- Last gear of a toy car's drive, on the rear axle: plain steel wire, 1.974 to 2.000 mm thick, pushed in by hand.
- The axle turns in two plates 10 mm apart, 15 mm above the floor. Nothing else stops it sliding sideways.
- Distances are from the motor-side plate's inner face.
- It is driven at 3.75:1 by a 12-tooth pinion: module 0.5, 20 degrees, shift +0.3, 14.3 mm centres, teeth from 4.0 to 8.5 mm.
- A disc 23.7 mm across turns with that pinion, from 2.5 to 4.0 mm. Its edge passes 2.45 mm from the axle's centre.
- The pinion and disc drift 0.6 mm toward the datum and 0.3 mm away.
- Torque 3.5 mN·m at stall; up to 60 °C; no oil.
- 10,000 a year.

Twelve teeth at 3.75:1 ask for 45. With a shift of -0.3 to match the pinion, the gear is 23.2 mm over its tips and clears the floor by 3.4 mm. It is moulded in acetal, which runs without oil.

The neighbouring disc is the awkward part. I set this gear's 1.5 mm disc from 5.5 to 7.0 mm, so the two stand 1.5 mm apart, and 0.6 mm when they drift together. The hub that passes the other disc's edge is slimmed to 3.9 mm, which leaves 0.5 mm.

The hubs span 9.1 mm in all, so the plates hold the axle sideways with 0.9 mm of play.

The bore grips over 2 mm at 1.93 mm, within 0.032. The loosest gear on the thinnest wire is still 0.012 mm tight, and heating to 60 °C takes about 0.008 mm of that. A 2.1 mm guide leads the wire in.

The part in CadQuery (millimetres):

```python
"""Axle gear.

z = 0 is the disc's face toward the motor-side plate, 5.5 mm from that plate's inner face; z points away from that plate.
"Far" means the motor's side, "near" the other.
"""

import math
import cadquery as cq

GEAR_BORE = 1.93  # in acetal on drawn wire; still grips when the sun has warmed it
GUIDE_BORE = 2.1  # leads the shaft up to the land
AXLE_GEAR_LAND = 2
LEAD_IN = 0.3  # at the mouth of every press bore
END_PLAY = 0.3  # at the near hubs of both large gears
FAR_PLAY = 0.6  # at their far hubs, where the gate leaves a vestige
DRAFT = 1
MODULE = 0.5
PRESSURE_ANGLE = 20
AXLE_TEETH = 45  # the tips clear the floor by 3.4
SHIFT = 0.3  # plus on the pinions, minus on the wheels
TOOTH_THINNING, ROOT_ROUND = 0.05, 0.12
GEAR_FACE = 1.5
LARGE_GEAR_Y = 2.5  # far face of the neighbouring disc, the large gear, from midway between the plates
GEAR_GAP = 1.5  # between the large gear and the axle gear
GEAR_HUB_D = 4.5
SLIM_HUB_D = 3.9  # the axle gear's far hub, which passes under the large gear's teeth
GEAR_RIM, GEAR_RECESS, GEAR_FILLET = 1.5, 0.4, 0.3  # rim under the teeth, and the web's recess
PLATE_GAP = 10
PLATE_IN = PLATE_GAP / 2
THRUST = PLATE_IN - FAR_PLAY  # the far hubs of both large gears end here
HUB_SPAN = PLATE_GAP - END_PLAY - FAR_PLAY  # the plates locate these gears by their hubs
AXLE_GEAR_Y = LARGE_GEAR_Y - GEAR_FACE - GEAR_GAP
AXLE_GEAR_HUB = THRUST - AXLE_GEAR_Y


def polar(radius, degrees):
    return radius * math.cos(math.radians(degrees)), radius * math.sin(math.radians(degrees))


def root_radius(teeth, shift):
    return MODULE * (teeth / 2 + shift - 1.25)


def tip_radius(teeth, shift):
    return MODULE * (teeth / 2 + shift + 1)


def gear_outline(teeth, shift):
    """Involute spur teeth, the first one on +x."""
    angle = math.radians(PRESSURE_ANGLE)
    pitch, root, tip = MODULE * teeth / 2, root_radius(teeth, shift), tip_radius(teeth, shift)
    base = pitch * math.cos(angle)
    thickness = MODULE * (math.pi / 2 + 2 * shift * math.tan(angle)) - TOOTH_THINNING
    start = root + ROOT_ROUND

    def half_tooth(radius):
        roll = math.acos(base / radius)
        return math.degrees(thickness / (2 * pitch) + math.tan(angle) - angle - math.tan(roll) + roll)

    radii = [start + (tip - start) * share for share in (0, 0.15, 0.4, 0.7, 1)]
    step, foot, land = 360 / teeth, half_tooth(start), half_tooth(tip)
    outline = cq.Workplane("XY").moveTo(*polar(start, -foot))
    for middle in (step * k for k in range(teeth)):
        rising = [polar(r, middle - half_tooth(r)) for r in radii]
        falling = [polar(r, middle + half_tooth(r)) for r in reversed(radii)]
        outline = (
            outline.spline(rising[1:], includeCurrent=True)
            .threePointArc(polar(tip, middle), polar(tip, middle + land))
            .spline(falling[1:], includeCurrent=True)
            .threePointArc(polar(root, middle + step / 2), polar(start, middle + step - foot))
        )
    return outline.close()


def hub_bore(diameter, mouth, depth, land):
    """A guide bore from z = mouth, which narrows to the press diameter for the last of its depth."""
    way = math.copysign(1, depth)
    end, r, guide_r = mouth + depth, diameter / 2, GUIDE_BORE / 2
    step = end - way * (land + LEAD_IN)
    return (
        cq.Workplane("XZ")
        .polyline([
            (0, mouth),
            (guide_r + LEAD_IN, mouth),
            (guide_r, mouth + way * LEAD_IN),
            (guide_r, step),
            (r, end - way * land),
            (r, end),
            (0, end),
        ])
        .close()
        .revolve(360, (0, 0, 0), (0, 1, 0))
    )


def gear_wheel(teeth, far_hub_d, far_hub):
    """A toothed disc with a recessed web, on a hub that reaches from plate to plate. z runs from the disc's far face to the near plate."""
    rim_r = root_radius(teeth, -SHIFT) - GEAR_RIM
    far_r, near_r, near_end = far_hub_d / 2, GEAR_HUB_D / 2, HUB_SPAN - far_hub
    tip_r = far_r - (far_hub + GEAR_RECESS) * math.tan(math.radians(DRAFT))
    hub = (
        cq.Workplane("XZ")
        .polyline([
            (0, -far_hub),
            (tip_r, -far_hub),
            (far_r, GEAR_RECESS),
            (near_r, GEAR_RECESS),
            (near_r, near_end),
            (0, near_end),
        ])
        .close()
        .revolve(360, (0, 0, 0), (0, 1, 0))
    )
    return (
        gear_outline(teeth, -SHIFT)
        .extrude(GEAR_FACE)
        .cut(cq.Workplane("XY").circle(rim_r).extrude(GEAR_RECESS))
        .union(hub)
        .edges()
        .filter(lambda e: abs(e.Center().z - GEAR_RECESS) < 0.01)
        .fillet(GEAR_FILLET)
    )


disc = gear_wheel(AXLE_TEETH, SLIM_HUB_D, AXLE_GEAR_HUB)
result = (
    disc.edges(cq.selectors.NearestToPointSelector((0, 0, GEAR_FACE)))
    .fillet(GEAR_FILLET)
    .cut(hub_bore(GEAR_BORE, HUB_SPAN - AXLE_GEAR_HUB, -HUB_SPAN, AXLE_GEAR_LAND))
)
```
